Where a robot's cable sleeve begins and ends, a conduit gland anchors it. Design the bracket that holds the gland; the same one serves on the turret and on the forearm.

At both places there is a flat pad with two M8 threads, 44 mm apart. The gland's axis is square to the pad's face and lies 88 mm from the line between the threads. The gland has an M50 × 1.5 thread and a nut 58 mm across flats. Both come in halves and close round the leads.

On the turret two leads pass through, 24 and 13 mm in diameter; on the forearm it is twelve, of up to 15 mm. They arrive with their plugs on and can't be threaded through a closed hole. The swinging sleeve pulls with about 100 N, at worst along the gland's axis. Indoors, with weld spatter; 3,000 a year.

A flat plate does it, because gland and pad face the same way. It is laser-cut, with no bends, then tumbled and powder-coated.

The gland's hole is 50.5 mm. A 28 mm slot runs from it to the lower edge, so the 24 mm lead goes in sideways with its plug on. The gland's halves then close through the hole, and its nut spans the slot.

The slot turns the lower end into two prongs. At 76 mm of width, each keeps 12.75 mm beside the hole, enough for the nut to bear on.

Pull along the gland's axis bends the plate. At the screws, with two 9 mm holes taken off, the section modulus is 58 × 4.76² / 6 = 219 mm³, and 100 N × 88 mm gives 40 MPa. Strength alone would allow thinner sheet, but the slotted end must stay flat under the nut, so I use 4.76 mm of S355.

The model, in FreeCAD:

```python
"""Sleeve hanger."""

import math
import FreeCAD as App
import Part
from FreeCAD import Vector

CLEAR = {3: 3.4, 4: 4.5, 5: 5.5, 6: 6.6, 8: 9, 10: 11, 12: 13.5, 16: 17.5, 20: 22}


def polar(r, angle):
    return r * math.cos(math.radians(angle)), r * math.sin(math.radians(angle))


def circle_of(pcd, count, start=0):
    return [polar(pcd / 2, start + 360 * k / count) for k in range(count)]


def rounded(solid, points, r):
    """The solid with its upright edges through the points (x, y) rounded."""
    edges = [
        e for e in solid.Edges
        if any(math.hypot(e.CenterOfMass.x - x, e.CenterOfMass.y - y) < 1e-3 for x, y in points)
    ]
    return solid.makeFillet(r, edges)


HANGER_SCREWS, HANGER_REACH = circle_of(44, 2), 88
GLAND_THREAD = 50
HANGER_SLOT, HANGER_END = 28, -HANGER_REACH - 38
t = 4.76


def keyhole():
    """From the hanger's lower edge up the slot that lets the leads in, round the gland's hole, and down again."""
    r = (GLAND_THREAD + 0.5) / 2
    slot = Part.makeBox(HANGER_SLOT, -HANGER_REACH - HANGER_END + 1, t + 2, Vector(-HANGER_SLOT / 2, HANGER_END - 1, -1))
    return slot.fuse(Part.makeCylinder(r, t + 2, Vector(0, -HANGER_REACH, -1)))


blank = Part.makeBox(76, 14 - HANGER_END, t, Vector(-38, HANGER_END, 0))
blank = rounded(blank, [(-38, HANGER_END), (38, HANGER_END)], 20)
blank = rounded(blank, [(38, 14), (-38, 14)], 8)

blank = blank.cut(keyhole())
blank = rounded(blank, [(-HANGER_SLOT / 2, HANGER_END), (HANGER_SLOT / 2, HANGER_END)], 2)

for x, y in HANGER_SCREWS:
    blank = blank.cut(Part.makeCylinder(CLEAR[8] / 2, t + 2, Vector(x, y, -1)))

result = blank
Part.show(result)
```
